At the front of a gravity-feed spray gun this part meters thinned paint and gives the needle its seat. Measured from the front face of the air baffle that it clamps, it passes back through the baffle's 12.53 mm bore, 8 mm long, and a 1 mm gasket into an M12 x 1 thread from 9 to 15.3 mm, and carries a PTFE ring of 7.92 mm bore from 16.1 to 19.4 mm. Ahead of that face, the needle's 60 degree cone, pressed on with 20 N, must stop with its 1.3 mm diameter at 7.9 mm and its point, 1.25 mm at the root, at 9.3 mm, while the air cap, 20.6 mm wide inside, has a 3.7 mm hole from 7.6 to 8.5 mm that must keep 4 to 5 mm² open; 8,000 a year, cleaned daily with thinner.

Thinner and a steel needle working on the seat call for stainless, and 303 turns well. I start from 14 mm hexagon bar, so the spanner flats come free, and the 16.2 mm corners clear the cap.

A 12.45 mm pilot centres the part in the baffle before the M12 thread pulls the shoulder down. The tail steps to 8 mm for the PTFE ring, which it stretches slightly.

The orifice is 1.3 mm, just over the root of the needle's point. The tip ends 9.1 mm ahead of the shoulder, so the shut needle stands 0.2 mm proud and keeps the hole clear. A tip of 2.8 mm leaves 4.6 mm² of air ring in the cap's hole and 0.75 mm of wall round the orifice. Behind the seat the bore opens to 5.5 mm. The 60 degree seat is cut last, which takes away the burr where it meets the orifice.

The model, in CadQuery:

```python
"""Nozzle. z = 0 is its shoulder, which bears on the baffle."""

from math import cos, radians, tan
import cadquery as cq

PLAY = 0.05
FACE_X = -2.5
NOZZLE_M = (12, 1)
ORIFICE, TIP_D, TIP_L, TIP_X, SEAT_X, SEAT_TOOL, NOZZLE_AF = 1.3, 2.8, 1.6, -20.6, -19.4, 5, 14
NOZZLE_PILOT, NOZZLE_THREAD, NOZZLE_BORE, NOZZLE_DEPTH = 7, 14.3, 5.5, 23
TAIL_D = 8
TAIL_X = 4.6
TAIL_L = 3.3
GASKET_T = 1
BAFFLE_L = 8
PILOT_D = 12.5
NEEDLE_NOSE = 6
CONE_ANGLE = 60
BAFFLE_X = FACE_X - GASKET_T
NOZZLE_X = BAFFLE_X - BAFFLE_L
WEDGE = 2 * tan(radians(CONE_ANGLE / 2))  # the cone of the needle's seat: diameter per mm
POINT = 0.5 / tan(radians(59))  # a drill's point, per mm of its diameter
NOZZLE_END = TAIL_X + TAIL_L - NOZZLE_X


def turned(*corners):
    """Revolves corners (diameter, z) about the Z axis."""
    points = [(d / 2, z) for d, z in corners]
    return cq.Workplane("XZ").polyline(points).close().revolve(360, (0, 0), (0, 1))


def seat_cone(d):
    """Diameter and height on the cone that needle and nozzle share; z = 0 is where it meets the orifice."""
    return d, (d - ORIFICE) / WEDGE


tip, tail = TIP_X - NOZZLE_X, TAIL_X - NOZZLE_X
d, low, pilot = NOZZLE_M[0], 10.6, PILOT_D - PLAY
nozzle = turned(
    (0, tip), (TIP_D, tip), (TIP_D, tip + TIP_L), (9, -3.5), (14, -3.5), (17, -2.6), (17, 0),
    (pilot, 0), (pilot, NOZZLE_PILOT), (d, NOZZLE_PILOT), (d, NOZZLE_THREAD - 0.7), (low, NOZZLE_THREAD),
    (low, tail), (TAIL_D, tail), (TAIL_D, NOZZLE_END - 0.4), (TAIL_D - 0.3, NOZZLE_END), (0, NOZZLE_END),
)
hexagon = cq.Workplane("XY", origin=(0, 0, tip)).polygon(6, NOZZLE_AF / cos(radians(30))).extrude(30)
nozzle = nozzle.intersect(hexagon)

# Paint way
bottom = NOZZLE_END - NOZZLE_DEPTH
bore = turned((0, NOZZLE_END), (NOZZLE_BORE, NOZZLE_END), (NOZZLE_BORE, bottom), (0, bottom - POINT * NOZZLE_BORE))
seat = turned(
    (0, -TIP_L), (ORIFICE, -TIP_L), (ORIFICE, 0), seat_cone(SEAT_TOOL), (SEAT_TOOL, NEEDLE_NOSE), (0, NEEDLE_NOSE),
).translate((0, 0, SEAT_X - NOZZLE_X))
nozzle = nozzle.cut(bore).cut(seat)

result = nozzle
```
